Design the pin that locates a wafer pod's door on the door of a load port, and that also feeds vacuum to the rubber cup around it.

All sizes from the port door's front face:

- In front: the pin enters a hole in the pod's door. It must be 9 mm across and stand 11 proud, with a nose that finds the hole. The pod's door may lie flush on the face.
- Door: 12 thick, with a recess 42 across and 5 deep, and a thread M10 × 1 through the rest.
- Cup: its floor, 1.8 thick with an 11.1 bore, lies in the recess. The pin must clamp it airtight. Inside, the cup is 28 across at the floor.
- Behind: a vacuum elbow with an M5 thread, 4 long.
- Load: the pod's door, 15 N, at worst on one pin.
- The pin is tightened from the front, once the cup is in.
- Two per port, 800 a year.

The load is small: 15 N at the tip bends the thread's relief groove, 8.6 across with a 2.5 bore, with about 4 MPa. Cleanliness and machining decide, so the pin is turned from stainless 303 and passivated.

From the rear come the M10 × 1 thread, then a hub 11.5 across whose shoulder seats metal to metal on the recess floor. The hub is 1.5 long, so the flange above it, 14.5 across, squeezes the cup's 1.8 floor by 0.3 however hard the pin is tightened.

A hexagon of 12 sits on the flange for a socket from the front. It ends 0.2 below the door's face, so a pod door lying flush doesn't touch it.

The vacuum bore, 2.5, runs from the M5 thread up to the face, and the proud part stays solid. A 1.6 cross hole opens through two flats of the hexagon, inside the cup. A 3 mm radius on the nose leads the pin into its hole.

CAD program (CadQuery, mm):

```python
"""Door pin. M10 x 1; its shoulder seats on the door, and its flange holds the cup."""

import math

import cadquery as cq

DOOR_PIN_D, DOOR_PIN_PROUD = 9, 11
CUP_SEAT = 5
CUP_HUB = 11.5
CUP_FLOOR, CUP_SQUEEZE = 1.8, 0.3
DOOR_PIN_REAR, DOOR_PIN_NECK, DOOR_PIN_FLANGE = -16, 8.6, 14.5
DOOR_PIN_FLATS, DOOR_PIN_FLATS_Z = 12, (-3, -0.2)  # a hexagon behind the door's face, for a socket spanner inside the cup
VACUUM_D, VACUUM_CROSS_D, VACUUM_Z = 2.5, 1.6, -1.7
RELIEF_W = 1.5
NIPPLE_L = 4
PITCH = {2: 0.4, 3: 0.5, 4: 0.7, 5: 0.8, 6: 1, 8: 1.25, 12: 1.75}
TIP_R = 3


def bore(d, z, length):
    return cq.Workplane("XY", origin=(0, 0, z)).circle(d / 2).extrude(length)


def blind_thread(d, z, engaged):
    """Tapped 1.5 pitches past the screw's tip, and drilled 1.5 further."""
    depth = round(engaged + 1.5 * PITCH[d] + 0.04, 1)
    drilled = round(depth + 1.5 * PITCH[d] + 0.04, 1)
    return bore(d, z, depth).union(bore(d - PITCH[d], z, drilled))


rear, neck, seat, (low, high) = DOOR_PIN_REAR, -CUP_SEAT - RELIEF_W, CUP_FLOOR - CUP_SQUEEZE - CUP_SEAT, DOOR_PIN_FLATS_Z

pin = (
    cq.Workplane("XZ")
    .moveTo(0, rear)
    .lineTo(DOOR_PIN_NECK / 2, rear)
    .lineTo(10 / 2, rear + 0.7)
    .lineTo(10 / 2, neck)
    .lineTo(DOOR_PIN_NECK / 2, neck)
    .lineTo(DOOR_PIN_NECK / 2, -CUP_SEAT)
    .lineTo(CUP_HUB / 2, -CUP_SEAT)
    .lineTo(CUP_HUB / 2, seat)
    .lineTo(DOOR_PIN_FLANGE / 2, seat)
    .lineTo(DOOR_PIN_FLANGE / 2, low)
    .lineTo(DOOR_PIN_D / 2, low)
    .lineTo(DOOR_PIN_D / 2, DOOR_PIN_PROUD - TIP_R)
    .tangentArcPoint((DOOR_PIN_D / 2 - TIP_R, DOOR_PIN_PROUD), relative=False)
    .lineTo(0, DOOR_PIN_PROUD)
    .close()
    .revolve(360, (0, 0, 0), (0, 1, 0))
)

hexagon = (
    cq.Workplane("XY", origin=(0, 0, low))
    .polygon(6, DOOR_PIN_FLATS / math.cos(math.pi / 6))
    .extrude(high - low)
)
vacuum_cross = (
    cq.Workplane("XZ", origin=(0, 0, VACUUM_Z))
    .circle(VACUUM_CROSS_D / 2)
    .extrude(DOOR_PIN_FLATS / 2, both=True)
)

result = (
    pin.union(hexagon)
    .cut(blind_thread(5, rear, NIPPLE_L))
    .cut(bore(VACUUM_D, rear, -rear))
    .cut(vacuum_cross)
)
```
